A servo rotor carries its magnets in two rows, and each row sits on a core of its own. To save a tool, both cores are the same piece, the second one turned end for end; that must put the rows 7.5° apart. We need 200,000 a year.

Measure from the shaft's axis. Each core is 22.5 mm long, like its magnets. Eight magnets, 45° apart, are bonded on. Each has an inner radius of 12.5 and spans 41°, with edges 1.1 high. They pull toward each other while the glue cures, and need spacing. The shaft's seat measures 16.022 to 16.030. A key 3 mm wide stands 1.2 mm out of it, and reaches 5 mm into each core. Each core passes 1.9 N m at peak, reversing all day, and must not rock on the key. The core also carries the magnets' flux.

The core is a straight prism with small ribs and a keyway, and it must conduct flux. Pressed and sintered iron powder gives that shape directly, at 200,000 a year.

The keyway sets the skew. The poles stand 3.75° off it, so a core turned end for end has them 3.75° off on the other side, and the rows differ by 7.5°.

Eight ribs, 0.8 mm wide and 0.6 high, fill the gaps of about 0.87 mm between magnets. They space the magnets during bonding and stay below the 1.1 mm edges. The outside is 24.96 mm, which leaves 0.02 mm a side for glue.

The bore is reamed to 16 H6 after sintering, because the press fit of 0.011 to 0.030 mm carries the reversing torque. The key only clocks the core, so its way is 1.4 deep and 0.04 wider than the key. Chamfers of 0.4 mm start the core on the shaft.

The model, in build123d:

```python
"""Rotor core. One for each row of magnets; the second is turned end for end, which skews the rows."""

from build123d import *

LEAD_IN = 0.4
STACK_L = 45
POLES, SKEW = 8, 7.5
CORE_D, CORE_BORE = 25, 16
CORE_RIB_W, CORE_RIB_H = 0.8, 0.6
CORE_KEY_W = 3
CORE_KEYWAY_DEPTH = 1.4
MAGNET_L = STACK_L / 2
BOND = 0.02


def core_outline():
    """Ribs space the magnets; the poles stand half the skew off the keyway."""
    with BuildSketch() as outline:
        Circle(CORE_D / 2 - BOND)
        with PolarLocations(CORE_D / 2, POLES, start_angle=180 / POLES - SKEW / 2):
            RectangleRounded(2 * CORE_RIB_H, CORE_RIB_W, 0.2)
    return outline.sketch


def core_keyway():
    with BuildSketch() as outline:
        RectangleRounded(CORE_KEY_W + 0.04, CORE_BORE / 2 + CORE_KEYWAY_DEPTH, 0.25, align=(Align.CENTER, Align.MIN))
    return outline.sketch


with BuildPart() as part:
    extrude(core_outline(), amount=MAGNET_L / 2, both=True)
    Hole(CORE_BORE / 2)
    chamfer(part.edges().filter_by(GeomType.CIRCLE).filter_by(lambda edge: edge.is_closed), LEAD_IN)
    extrude(core_keyway(), amount=MAGNET_L / 2, both=True, mode=Mode.SUBTRACT)

result = part.part
```
